- Keeps a battery pack from rattling under its retaining strap in a window robot.
- The pack: 58 × 31 mm seen from above, 90 g, in a plastic sleeve. Its two long upper edges are rounded by 4 mm and its ends by 1 mm.
- The strap crosses it lengthwise, 11.3 mm wide and flat over the pack's full length. Its middle lies 2.5 mm off the pack's middle.
- Nominal gap between pack and strap: 1.4 mm. Pack height varies by a few tenths of a millimetre.
- If the robot falls into its safety cord, it stops at about 40 g, and the pack pushes with 35 N.
- It has to stay in place while the strap is put on.
- Yearly need: 30,000.

A rigid strap can't both hold every pack and allow for its tolerance, so something soft must fill the gap. Closed-cell foam 2 mm thick is squeezed to 1.4 mm. A pack a few tenths lower is still held, and one a few tenths higher isn't crushed.

The piece is a plain rectangle of 50 × 11 mm, cut from self-adhesive sheet on a steel-rule die. The adhesive keeps it on the pack until the strap is screwed down.

Its width as drawn stays just over 0.1 mm inside the strap on both sides. Die-cutting foam and sticking it on by hand are less exact than that, so an edge may hang out by some tenths of a millimetre. That does no harm: the pack is still flat there, and the strap still covers nearly all of the foam. Its length ends 4 mm short of the pack's ends, clear of their rounding. In a fall, 35 N on 550 mm² is 0.06 N/mm². The foam gives further under that and spreads the push along the strap. The corners are rounded by 1.5 mm, so they don't lift when handled.

The part in build123d (millimetres):

```python
"""Battery cushion."""

from build123d import *

DRAFT = 1.0
GASKET_T = 2
CUSHION = (50, 11)


def rect(x0, x1, y0, y1, r=0):
    (x0, x1), (y0, y1) = sorted((x0, x1)), sorted((y0, y1))
    return outline((x0, y0, r), (x1, y0, r), (x1, y1, r), (x0, y1, r))


def outline(*corners):
    """A polygon through corners (x, y) or (x, y, radius)."""
    face = Face(Wire.make_polygon([c[:2] for c in corners]))
    for x, y, r in (c for c in corners if len(c) > 2 and c[2]):
        face = face.fillet_2d(r, [face.vertices().sort_by_distance((x, y, 0))[0]])
    return face


def prism(face, z0, z1, draft=DRAFT):
    """The outline at z0, narrowing by its draft toward z1."""
    solid = Solid.extrude(Pos(0, 0, z0) * face, (0, 0, z1 - z0))
    walls = [f for f in solid.faces() if abs(f.normal_at().Z) < 0.01]
    return solid.draft(walls, Plane((0, 0, z0), z_dir=(0, 0, z1 - z0)), draft) if draft else solid


def pad(sketches, z0, z1, draft=DRAFT, mode=Mode.ADD):
    add([prism(f, z0, z1, draft) for s in (sketches if isinstance(sketches, list) else [sketches]) for f in s.faces()], mode=mode)


def cushion_outline():
    return rect(-CUSHION[0] / 2, CUSHION[0] / 2, -CUSHION[1] / 2, CUSHION[1] / 2, 1.5)


sketch = cushion_outline()
thickness = GASKET_T

with BuildPart() as cut:
    pad(sketch, 0, thickness, 0)

result = cut.part
```
